It joins a drone's leaning leg strut to the underside of a flat centre plate. Datum: where the strut's axis meets that underside; x outwards, y along the skid, z up, mm.

- Strut: 16 mm tube, its foot leaning outwards by 15.5 degrees. Its top ends 5.5 below the datum, measured along the strut. A 3.2 hole crosses it 31.5 below the datum, in the plane of the lean.
- Plate: 2 thick, with two 4.5 holes at x -4, y ±14.5, reached from above.
- On two of the four legs an antenna carrier is screwed on from below, with M3 holes at x 8, y ±15. All four sockets should be the same piece.
- It passes a hull opening of 28.4 x 40.4, centred at x -0.5. From 7 below the datum the opening reaches out to x 30, to clear the leaning tube.
- A hard landing gives 360 N up the strut and about 11 N m of bending in the plane of the lean.
- The strut must come out for repair.
- 8,000 a year.

A level flange on a leaning tube is awkward to hold for milling, but simple to cast. I take investment-cast A356 and leave only the holes and threads to a drilling jig.

The tube part is 22 mm outside and 36 mm long, with a 16.3 mm bore that the strut slides into. Its section modulus is 730 mm³, so 11 N m makes 15 MPa. That is low enough to leave the casting without heat treatment.

An M3 bolt through socket and strut holds the leg and lets it be changed. The bolt's head and nut need flat seats on a round body, so two bosses give faces 25 mm apart.

The flange is 27 x 39 mm and 10 mm thick, which gives the M4 screws from above two and a half diameters of thread. From its inner edge to those screws is 10 mm, so the bending pulls each with about 0.55 kN. Two M3 threads for the antenna carrier are tapped in every socket, used or not, so that one casting and one jig serve all.

The model, in CadQuery:

```python
"""Leg socket. Its origin is the strut's top end, 5.5 below the datum along the strut; z runs up the strut, so the flange lies tilted by 15.5 degrees."""

from math import cos, radians
import cadquery as cq

ARM_Z = 425
SIDES = (-1, 1)
SKID_Z = 16
LEG_LEAN = 15.5
GLUE_GAP = 0.3  # on the diameter of bonded and cast sockets
LEAD_IN = 0.5
STRUT_D = 16
STRUT_TO = 394
PLATE_T = 2
CLAMP_H = 44
DECK = -CLAMP_H / 2
SOCKET_D = 22
SOCKET_L = 36
SOCKET_BOLT = 368
BOLT_BOSS_D, BOLT_GRIP = 8, 25  # flat seats for the strut bolts and their nuts
FLANGE_X, FLANGE_W, FLANGE_T, FLANGE_SCREW, FLANGE_EAR_SCREW = (-14, 13), 39, 10, (-4, 14.5), (8, 15)

FLANGE_Z = (ARM_Z + DECK - PLATE_T - SKID_Z) / cos(radians(LEG_LEAN)) - STRUT_TO


def bolt_boss(z, side):
    return cq.Workplane(obj=cq.Solid.makeCone(
        BOLT_BOSS_D / 2, (BOLT_BOSS_D + 1) / 2, 3,
        pnt=cq.Vector(side * BOLT_GRIP / 2, 0, z), dir=cq.Vector(-side, 0, 0),
    ))


# The flange is made flat, with its threaded holes, and then tilted
flange = (
    cq.Workplane("XY")
    .center(sum(FLANGE_X) / 2, 0)
    .rect(FLANGE_X[1] - FLANGE_X[0], FLANGE_W)
    .extrude(-FLANGE_T)
    .edges("|Z")
    .fillet(4)
)
for (x, y), size in ((FLANGE_SCREW, 4), (FLANGE_EAR_SCREW, 3)):
    flange = (
        flange.faces(">Z")
        .workplane(origin=(0, 0, 0))
        .pushPoints([(x, side * y) for side in SIDES])
        .hole(size)
    )
flange = flange.rotate((0, 0, 0), (0, 1, 0), LEG_LEAN).translate((0, 0, FLANGE_Z))

bottom = cq.Workplane("XY", origin=(0, 0, -SOCKET_L))
piece = flange.union(bottom.circle(SOCKET_D / 2).extrude(SOCKET_L))
for side in SIDES:
    piece = piece.union(bolt_boss(SOCKET_BOLT - STRUT_TO, side))

# A bore with a lead-in at its mouth
piece = (
    piece.cut(bottom.circle((STRUT_D + GLUE_GAP) / 2).extrude(SOCKET_L))
    .faces("<Z")
    .edges(cq.selectors.RadiusNthSelector(0))
    .chamfer(LEAD_IN)
)

# A hole right through for the strut bolt
bolt_hole = (
    cq.Workplane("YZ", origin=(0, 0, SOCKET_BOLT - STRUT_TO))
    .circle(3.2 / 2)
    .extrude(BOLT_GRIP, both=True)
)

result = piece.cut(bolt_hole)
```
